A drone stands on two level carbon tubes, 20 mm outside and 18 mm inside, and needs a foot on each of the four tube ends. The foot takes the landing, keeps the drone from sliding on a wet deck and protects the cut end of the tube. Other fittings hang up to 12 mm below the tube's axis and must stay off the ground. The nearest one leaves 22 mm of the tube's end free. A hard landing puts 66 N on each foot. It meets water, sun, grit and frost down to -20 °C. It should come off by hand when it is worn. We need 40,000 a year.

EPDM stays soft in frost and stands sun and water, so the foot is a plain cup pressed in that rubber.

Its diameter follows from the ground clearance. Fittings hang 12 below the axis; at 29 across, the foot holds the axis 14.5 up and leaves them 2.5. That also puts about 4.5 of rubber under the tube to cushion a landing.

The bore is 19.2 for a 20 mm tube. The stretch of 4% holds the foot on without glue, and a hand can still twist it off. It covers 20 of the tube, inside the 22 that is free.

A 4 mm end wall closes the cup, so the tube's sharp carbon edge neither cuts what it touches nor takes in water. The outer edge is rounded by 4, so the foot slides over a ridge instead of catching. Being round, it fits at any angle.

CAD program (build123d, mm):

```python
"""Foot. Z runs along the tube's axis, outward, so the foot lies on its side in use; the origin is in the middle of the closed end's outer face."""

from math import radians, tan
from build123d import *

UP = (0, 0, 1)
DOWN = (0, 0, -1)
DRAFT = 1
SKID_D = 20
FOOT_D = 29
FOOT_L = 24
FOOT_END = 4


def lean(height, draft=DRAFT):
    return abs(height) * tan(radians(draft))


def rod(at, d0, d1, length, way=UP):
    plane = Plane(at, z_dir=way)
    return Solid.make_cylinder(d0 / 2, length, plane) if d0 == d1 else Solid.make_cone(d0 / 2, d1 / 2, length, plane)


def bore(at, d, depth, way=DOWN, draft=0):
    """A hole that is d across at its bottom, at one point or at each of a list."""
    add([rod(p, d + 2 * lean(depth, draft), d, depth, way) for p in (at if isinstance(at, list) else [at])], mode=Mode.SUBTRACT)


with BuildPart() as foot:
    Cylinder(FOOT_D / 2, FOOT_L, align=(Align.CENTER, Align.CENTER, Align.MAX))
    fillet(foot.edges().group_by(Axis.Z)[-1], 4)
    bore((0, 0, -FOOT_L), SKID_D - 0.8, FOOT_L - FOOT_END, UP)

result = foot.part
```
